The belt on our motor pulley must be kept from running off either end. Design the guide flange that does it; one goes at each end, so 6,000 are needed a year.

The pulley's toothed part is 59.75 mm in diameter. Beyond it is a neck, 52.5 mm in diameter and 2.5 mm long. The flange sits on this neck against the toothed part, and the outer 1 mm of the neck is then rolled over it. A 50 mm clamping part bears on the pulley's end face, and nothing should stand out past that face. The back of the belt runs at about 65 mm diameter.

The belt touches the flange lightly but often, at up to 2000 rpm, in oil mist and splashed coolant.

A belt edge should meet a smooth surface that leans away from it, or it climbs and frays. The flange is therefore flat out to 60 mm, just past the pulley's teeth, and from there leans outward by 9° to its 70 mm rim. The rim stands about 2.5 mm above the belt's back.

It is 1.5 mm thick, which leaves the 1 mm of neck that is rolled over. The lean adds 0.8 mm, so the rim ends 2.3 mm from the toothed part, within the neck's 2.5 mm. The 52.6 mm bore slips over the neck with 0.1 mm of play.

The shape has one thickness and a shallow dish, so it is pierced and blanked from DC01 sheet in one stroke and dished in a second. Tumbling takes off the burrs that would cut the belt, and zinc protects it from coolant.

The part in FreeCAD (millimetres):

```python
"""Guide flange."""

import math
import FreeCAD as App
import Part
from FreeCAD import Vector

PULLEY_STEP_D = 52.5
GUIDE_D, GUIDE_T, GUIDE_FLAT_D, GUIDE_FLARE, GUIDE_PLAY = 70, 1.5, 60, 9, 0.1


def slope(length, degrees):
    return length * math.tan(math.radians(degrees))


def half_section(*corners):
    """The section of a round piece; each corner is (diameter, z)."""
    points = [Vector(d / 2, 0, z) for d, z in corners]
    return Part.Face(Part.makePolygon(points + points[:1]))


def guide_line(z):
    return [(PULLEY_STEP_D + GUIDE_PLAY, z), (GUIDE_FLAT_D, z), (GUIDE_D, z + slope((GUIDE_D - GUIDE_FLAT_D) / 2, GUIDE_FLARE))]


section = half_section(*guide_line(0), *reversed(guide_line(GUIDE_T)))
flange = section.revolve(Vector(0, 0, 0), Vector(0, 0, 1), 360)

result = flange
Part.show(result)
```
